- Lower half of the case for a satellite receiver on a drone's mast, in full sun and occasional drizzle.
- Datum: mast axis, y to the nose.
- Mast flange below: 15 mm across, 2 mm thick, its top 1 mm under the case, with a flat at y = -5.5. It must fix the case's heading. Double-sided foam tape in the gap, 10 x 10 x 1 mm on the mast axis, holds the case on.
- Receiver board: octagonal, its short sides facing along x and y, 26 mm across its long sides and 32.2 mm across its short ones, 1 mm thick, 2.4 mm holes at (±12.5, 0). A shield hangs 2.2 mm below it.
- Its socket, 10.75 mm in x by 4.25 in y, hangs 4.05 mm down at (0, -9.6); the plug enters from below.
- Lid: octagonal, 32 mm outside and 29 mm inside across its long sides, 38.2 mm and 35.2 mm across its short ones, rim level with the board's top face. Its posts press on the board at the holes and accept screws from below.
- 3,000 a year.

Sunlight decides the plastic: ASA weathers better than ABS and moulds as easily.

The board rests on two 4.8 mm posts, 4 mm above the underside. With a 1.5 mm floor that leaves 2.5 mm for the 2.2 mm shield. Screws pass up through 2.4 mm holes in the posts.

The tray's rim stops 0.3 mm short of the lid's, so the screws clamp the board between the posts and the rims never meet first. A lip about 1.1 mm thick rises 2.5 mm inside the lid, with 0.1 mm of play, and covers that gap against drizzle.

The socket looks down through a close opening in the floor. Beneath, a collar with 1.2 mm walls, 2.6 mm deep, fits round the mast flange. Its flat side fixes the heading and also makes room: a fully round collar would run across the socket's opening.

The part in build123d (millimetres):

```python
"""GPS tray."""

from build123d import *

DRAFT = 1
ON_FLOOR = (Align.CENTER, Align.CENTER, Align.MIN)


def rounded(corners, radius):
    """A polygon with round corners."""
    area = sum(a[0] * b[1] - a[1] * b[0] for a, b in zip(corners, [*corners[1:], corners[0]]))
    with BuildSketch() as shape:
        Polygon(*(corners if area > 0 else corners[::-1]), align=None)
        if radius:
            fillet(shape.vertices(), radius)
    return shape.sketch


def raised(outline, foot, height, draft=DRAFT):
    """An outline carried up from the height foot, narrowing by its draft."""
    solid = Solid.extrude(outline.face(), (0, 0, height))
    walls = [f for f in solid.faces() if abs(f.normal_at().Z) < 0.5]
    return solid.draft(walls, Plane.XY, draft).translate((0, 0, foot))


def sunk(outline, top, depth, draft=DRAFT):
    """An outline carried down from the height top, narrowing by its draft."""
    return raised(outline, -top, depth, draft).mirror(Plane.XY)


MAST_SEAT_D = 15
MAST_SEAT_FLAT, SEAT_PLAY, COLLAR_T, COLLAR_H = 5.5, 0.1, 1.2, 2.6  # the flat faces the tail, in a collar under the tray
GPS_W, GPS_CORNER, GPS_FLOOR_W = 32, 5, 28
GPS_LID_H, CASE_WALL, SEAM = 10, 1.5, 0.3  # the rims overlap but don't seat, so that the screws clamp the board between the posts
LAP_H, LAP_T, LAP_PLAY = 2.5, 1.1, 0.1  # how far one half's rim runs inside the other's
GPS_BOARD_Z = 4
GPS_BOARD_T = 1
GPS_TRAY_H, GPS_BEVEL_H = GPS_BOARD_Z + GPS_BOARD_T - SEAM, 3.7
GPS_SCREWS = [(12.5, 0), (-12.5, 0)]
GPS_SOCKET_AT = (0, -9.6)
POST_D = 4.8
POST_CLEAR = 2.4


def seat_outline(more):
    """The seat's flange with its flat, grown by more."""
    with BuildSketch() as outline:
        Circle(MAST_SEAT_D / 2 + more)
        split(bisect_by=Plane.ZX.offset(-MAST_SEAT_FLAT - more))
        fillet(outline.vertices().group_by(Axis.Y)[0], more + 0.2)
    return outline.sketch


def octagon(width, radius=1):
    """A square with cut corners, which point to the nose, the tail and both sides."""
    a, b = width / 2, width / 2 - GPS_CORNER + (GPS_W - width) * 0.29
    return rounded([(a, -b), (a, b), (b, a), (-b, a), (-a, b), (-a, -b), (-b, -a), (b, -a)], radius).rotate(Axis.Z, 45)


GPS_LIP_W = GPS_W - 2 * (CASE_WALL + LAP_PLAY)


def gps_tray_blank():
    """The tray's outside, up to its shoulder."""
    with BuildPart() as tray:
        with BuildSketch():
            add(octagon(GPS_FLOOR_W, 2.2))
        with BuildSketch(Plane.XY.offset(GPS_BEVEL_H)):
            add(octagon(GPS_W, 2.2))
        loft()
        extrude(tray.faces().sort_by(Axis.Z)[-1], GPS_TRAY_H - GPS_BEVEL_H)
        add(sunk(seat_outline(SEAT_PLAY + COLLAR_T), 0, COLLAR_H))
        add(sunk(seat_outline(SEAT_PLAY / 2), 0, COLLAR_H, -DRAFT), mode=Mode.SUBTRACT)
    return tray.part


GH_SIZE = (4.25, 10.75, 4.05)
GH_ROOM = 0.6

with BuildPart() as tray:
    add(gps_tray_blank())
    add(raised(octagon(GPS_LIP_W, 1.5), GPS_TRAY_H, SEAM + LAP_H))
    add(raised(octagon(GPS_LIP_W - 2 * LAP_T - 0.2, 1.5), CASE_WALL, GPS_LID_H, -DRAFT), mode=Mode.SUBTRACT)
    with Locations(*[(x, y, 1) for x, y in GPS_SCREWS]):
        Cylinder(POST_D / 2, GPS_BOARD_Z - 1, align=ON_FLOOR)
    with Locations(*GPS_SCREWS):
        Hole(POST_CLEAR / 2)
    with BuildSketch(), Locations(GPS_SOCKET_AT):
        RectangleRounded(GH_SIZE[1] + GH_ROOM, GH_SIZE[0] + GH_ROOM, 0.4)  # the module's socket looks down through the floor, out of the rain
    extrude(amount=CASE_WALL, mode=Mode.SUBTRACT)

result = tray.part
```
